Radio noise must not leak round or through the front of a server drive tray. This part closes the front electrically and earths the tray to its bay. Datum, in mm: x right of the drive's centre, y rearward from its front face, z up from the underside.
- Lies on a steel flange at y -8; the flange is open from x -43 to 43, z 3.4 to 21.4, but for a 2 mm bar at x -12.
- A support block in front fills x -51 to 55.2, z 1.3 to 23.5, to y -21.
- Bay walls at x 56.2 and -53.9; roof, or the next tray's underside, at z 27.5 to 28. The tray slides in rearward.
- Contacts at most 12 apart on top and sides. The underside offers a flat face to the contacts of the tray below.
- Passing through: 2.9 screws at x ±47.2, z 5.4 and 19.9; 2 mm rivets at x ±46.7, z 12.65; 2 mm light pipes at x 53, z 8.6 and 15.8.
- Air: 0.55 l/s.
- Yearly need: 200,000.

The contacts must give about 1 mm and spring back, so the whole part is 0.1 mm stainless spring steel 301. A progressive die pierces and folds it in one piece.

Twelve top fingers, 7 mm wide at 8.6 mm pitch, rise from the panel and arch forward over the support. Their crests are 28.4 mm up, so a roof flattens them by 0.4 to 0.9 mm. Two fingers on each side are flattened by about 1 mm. Round the top corners the gap is about 12.5 mm, slightly more than asked.

Below, a flat land runs forward 0.15 mm above the underside, and its edge is turned in so that it can't catch. Against this land the fingers of the tray below are flattened less, by 0.25 mm at worst.

The panel has 90 vents of 4.2 x 3.3 mm, about 1,200 mm² in all: small enough to screen, and 0.55 l/s passes at about 0.5 m/s. Whether the fingers take a permanent set has to be tested.

CAD program (FreeCAD, mm):

```python
"""Shield."""

import math

import FreeCAD as App
import Part
from FreeCAD import Vector

PLAY = 0.2
DRIVE_W = 101.6
PAN_T = 0.8
PAN_R = 0.65
DRIVE_GAP = 0.3
PAN_IN = DRIVE_W / 2 + DRIVE_GAP
PAN_OUT = PAN_IN + PAN_T
FLANGE_Y = -8
FLANGE_X = PAN_IN - PAN_R
EAR_X = 43
LEFT_Z = (3, 21.5)
PIPE_D = 2
PIPE_X = 53
WINDOW_ZS = (8.6, 15.8)
HEIGHT = 26
MID = HEIGHT / 2
BOSS_X = 47.2
BOSS_ZS = (5.4, 19.9)
LEFT_BOSSES, RIGHT_BOSSES = ([(side * BOSS_X, z) for z in BOSS_ZS] for side in (-1, 1))
BOSSES = LEFT_BOSSES + RIGHT_BOSSES
FREE_HOLE = 3.4
RIVET_HOLE = 2.2
RIVET_Z = sum(BOSS_ZS) / 2
RIVETS = [(side * (EAR_X + FLANGE_X) / 2, RIVET_Z) for side in (-1, 1)]
SHIELD_T, SHIELD_R = 0.1, 0.6
SHIELD_Y = FLANGE_Y - SHIELD_T / 2
FINGERS, FINGER_PITCH, SLIT, FINGER_X = 12, 8.6, 1.6, 2.6
SLIT_Z, PANEL_Z = 22.8, (1.6, 25)
TOP_FOLD = [(SHIELD_Y, MID, 0), (SHIELD_Y, 26.4, 2 * SHIELD_R), (-12.3, 28.8, 4), (-19.4, 25.9, SHIELD_R), (-19.7, 25, 0)]
RIGHT_FOLD = [(SHIELD_Y, 0, 0), (SHIELD_Y, 55.7, SHIELD_R), (-21.5, 57.2, 1.5), (-24.6, 56, 0)]
LEFT_FOLD = [(SHIELD_Y, 0, 0), (SHIELD_Y, -52.8, SHIELD_R), (-16.5, -55, 1.5), (-19.8, -51.9, 0)]
LAND_FOLD = [(SHIELD_Y, MID, 0), (SHIELD_Y, PLAY, SHIELD_R), (-19, PLAY, SHIELD_R), (-20.4, 1.1, 0)]  # its edge is turned in
RIGHT_FINGER_Z, LEFT_FINGER_Z, SIDE_SLIT_Y = (1.6, 21.6), LEFT_Z, -12.5
PANEL_X = (-PAN_OUT, 54.6)
VENT, VENT_PITCH, VENT_COUNT, VENT_AT = (4.2, 3.3, 0.6), (4.6, 3.7), (18, 5), (1.8, 12.4)


def folded(fold, thickness, width):
    """A strip that stands on XY, whose middle runs through (u, v, inside radius)."""
    half = thickness / 2
    points = [Vector(u, v, 0) for u, v, _ in fold]
    runs = [(end - start).normalize() for start, end in zip(points, points[1:])]
    normals = [Vector(-run.y, run.x, 0) for run in runs]

    # Each bend has an arc on the left and one on the right of the strip
    left, right = [], []
    for i, corner in enumerate(points[1:-1]):
        before, after = runs[i], runs[i + 1]
        radius = fold[i + 1][2] + half
        turn = math.atan2(before.cross(after).z, before.dot(after))
        side = math.copysign(1, turn)
        setback = radius * math.tan(abs(turn) / 2)
        start, end = corner - before * setback, corner + after * setback
        hub = start + normals[i] * (side * radius)
        rays = [(point - hub).normalize() for point in (start, corner, end)]
        left.append([hub + ray * (radius - side * half) for ray in rays])
        right.append([hub + ray * (radius + side * half) for ray in rays])

    first, last = normals[0] * half, normals[-1] * half
    outline = [[points[0] + first], *left, [points[-1] + last], [points[-1] - last]]
    outline += [arc[::-1] for arc in reversed(right)] + [[points[0] - first]]
    edges = []
    for piece, following in zip(outline, outline[1:] + outline[:1]):
        if len(piece) == 3:
            edges.append(Part.Arc(*piece).toShape())
        edges.append(Part.makeLine(piece[-1], following[0]))
    return Part.Face(Part.Wire(edges)).extrude(Vector(0, 0, width))


def shield_holes():
    """x, z and diameter of the holes for the screws, the rivets and the light pipes."""
    pipes = [(PIPE_X, z) for z in WINDOW_ZS]
    return [(*at, diameter) for places, diameter in ((BOSSES, FREE_HOLE), (RIVETS, RIVET_HOLE), (pipes, PIPE_D + 4 * PLAY)) for at in places]


shield = Part.makeBox(
    PANEL_X[1] - PANEL_X[0],
    SHIELD_T,
    PANEL_Z[1] - PANEL_Z[0],
    Vector(PANEL_X[0], FLANGE_Y - SHIELD_T, PANEL_Z[0]),
)
width = FINGERS * FINGER_PITCH - SLIT
for fold in (TOP_FOLD, LAND_FOLD):
    strip = folded(fold, SHIELD_T, width)
    # Turns x, y, z into y, z, x
    strip.Placement = App.Placement(Vector(FINGER_X - width / 2, 0, 0), App.Rotation(Vector(1, 1, 1), 120))
    shield = shield.fuse(strip)

for fold, (low, high) in ((RIGHT_FOLD, RIGHT_FINGER_Z), (LEFT_FOLD, LEFT_FINGER_Z)):
    strip = folded([(x, y, radius) for y, x, radius in fold], SHIELD_T, high - low)
    strip = strip.translated(Vector(0, 0, low))
    slit = Part.makeBox(10, 15, SLIT, Vector(fold[2][1] - 10 / 2, SIDE_SLIT_Y - 15, (low + high - SLIT) / 2))
    shield = shield.fuse(strip).cut(slit)
shield = shield.removeSplitter()

# The slits are round at the bottom and open at the top
start = Vector(-SLIT / 2, FLANGE_Y, SLIT_Z + SLIT / 2)
end = Vector(SLIT / 2, FLANGE_Y, SLIT_Z + SLIT / 2)
arc = Part.Arc(start, Vector(0, FLANGE_Y, SLIT_Z), end).toShape()
sides = Part.makePolygon(
    [end, Vector(SLIT / 2, FLANGE_Y, SLIT_Z + 10), Vector(-SLIT / 2, FLANGE_Y, SLIT_Z + 10), start]
)
slit = Part.Face(Part.Wire([arc, *sides.Edges])).extrude(Vector(0, -15, 0))
slits = [
    slit.translated(Vector(FINGER_X + (i - (FINGERS - 2) / 2) * FINGER_PITCH, 0, 0))
    for i in range(FINGERS - 1)
]
shield = shield.cut(slits)

vent = Part.makeBox(VENT[0], SHIELD_T, VENT[1], Vector(-VENT[0] / 2, FLANGE_Y - SHIELD_T, -VENT[1] / 2))
corners = [edge for edge in vent.Edges if abs(edge.tangentAt(edge.FirstParameter).y) > 0.9]
vent = vent.makeFillet(VENT[2], corners)
vents = [
    vent.translated(
        Vector(
            VENT_AT[0] + (i - (VENT_COUNT[0] - 1) / 2) * VENT_PITCH[0],
            0,
            VENT_AT[1] + (j - (VENT_COUNT[1] - 1) / 2) * VENT_PITCH[1],
        )
    )
    for i in range(VENT_COUNT[0])
    for j in range(VENT_COUNT[1])
]
holes = [
    Part.makeCylinder(diameter / 2, SHIELD_T, Vector(x, FLANGE_Y, z), Vector(0, -1, 0))
    for x, z, diameter in shield_holes()
]
shield = shield.cut(vents + holes).removeSplitter()

result = shield
Part.show(result)
```
